Where a propeller's tube leaves a boat's hull it needs a support that also keeps the water out. Design that support; two per boat, 300 a year.

- The hull is ABS, 3 mm thick. Here its bottom rises aft at 14.7 degrees.
- A slot with round ends is cut through it, 64 long (measured level) and 16 wide.
- The brass tube is 10 mm across and runs level along the boat. Its axis crosses the hull's inner face 7 mm ahead of the slot's middle, measured along the slope.
- The tube's direction must come from this part, with no measuring in the hull.
- Propeller thrust reaches 22 N along the tube.
- One side is always under water.
- Inside the hull, up to 100 mm along the slope, 35 across and 25 high is free.

The part has to turn a sloping floor into a level bearing and seal a long oval exit. A solid ABS block does both and bonds to the hull as one material. It is routed from plate, and the bore is drilled in an angled jig.

A spigot under the block, 65.2 x 15.8 and 3 mm deep, fills the slot with 0.1 mm a side, and up to 0.9 mm at the slanted ends. It sets position and direction, so the hull needs no measuring.

The block is 92 x 28 x 22 mm. The bore is 10.1 mm, at 14.7 degrees to the base. At the forward face it still has about 6.5 mm of material above it, and the first 19 mm enclose the tube completely.

Further aft the tube breaks out through the base at a thin angle, where a plain bore would leave feather edges. There I cut a pocket, 34 x 12 and 4.5 mm deep into the block. Filled with adhesive, it seals right round the tube.

CAD program (OpenSCAD, mm):

```openscad
// Shaft log. A solid block that carries the stern tube; its spigot fills the slot in the keel, and places it.

$fn = 96;
eps = 0.01;

WALL = 3;
BOND = 0.1;  // bond line
RAMP_FORE = 75;
RAMP_AFT = 250;
COUNTER_Z = 46;
PROP_Z = 22.5;
SHROUD_X = 275;
MOTOR_X = 30;
BRACKET_T = 3;
BRACKET_FOOT = 40;
HOUSING_X = MOTOR_X + BRACKET_FOOT - BRACKET_T;
HOUSING_L = 29;
SOCKET_L = 10;
TUBE_D = 10;
TUBE_ENDS = [HOUSING_X + HOUSING_L - SOCKET_L, SHROUD_X - 3];
SLOT_ENDS = [124, 188];
SLOT_W = 16;
LOG = [92, 28, 22];
LOG_R = 4;
LOG_POCKET = [34, 12, 4.5];  // round the tube's way out, filled with the bedding
LOG_POCKET_AT = -7;

RAMP = atan2(COUNTER_Z, RAMP_AFT - RAMP_FORE);

// A point of the keel's ramp, or so far inside it.
function on_ramp(x, lift = 0) = [x, 0, (x - RAMP_FORE) * tan(RAMP) + lift / cos(RAMP)];

// The inside of the keel's ramp, over the middle of the slot.
ON_LOG = on_ramp((SLOT_ENDS[0] + SLOT_ENDS[1] - WALL * sin(RAMP)) / 2, WALL);

LOG_SPIGOT = [
    (SLOT_ENDS[1] - SLOT_ENDS[0] - 2 * BOND) / cos(RAMP) - WALL * tan(RAMP),
    SLOT_W - 2 * BOND
];

// The room of a plain hole along z.
module bore(diameter, start, end) {
    translate([0, 0, start])
        cylinder(d = diameter, h = end - start);
}

// An upright block with round corners.
module slab(size, radius) {
    linear_extrude(size[2])
        offset(r = radius)
            square([size[0] - 2 * radius, size[1] - 2 * radius], center = true);
}

// A slot along x, by its overall length and width.
module slot(length, width) {
    hull()
        for (side = [-1, 1])
            translate([side * (length - width) / 2, 0])
                circle(d = width);
}

// Places its children on the shaft's axis, with z pointing aft.
module on_log_axis() {
    rotate([0, RAMP, 0])
        translate([0, 0, PROP_Z] - ON_LOG)
            rotate([0, 90, 0])
                children();
}

difference() {
    union() {
        slab(LOG, LOG_R);
        translate([0, 0, -WALL])
            linear_extrude(WALL + 1)
                slot(LOG_SPIGOT[0], LOG_SPIGOT[1]);
    }
    translate([LOG_POCKET_AT, 0, -WALL - eps])
        linear_extrude(LOG_POCKET[2] + WALL + eps)
            slot(LOG_POCKET[0], LOG_POCKET[1]);
    on_log_axis()
        bore(TUBE_D + BOND, TUBE_ENDS[0], TUBE_ENDS[1]);
}
```
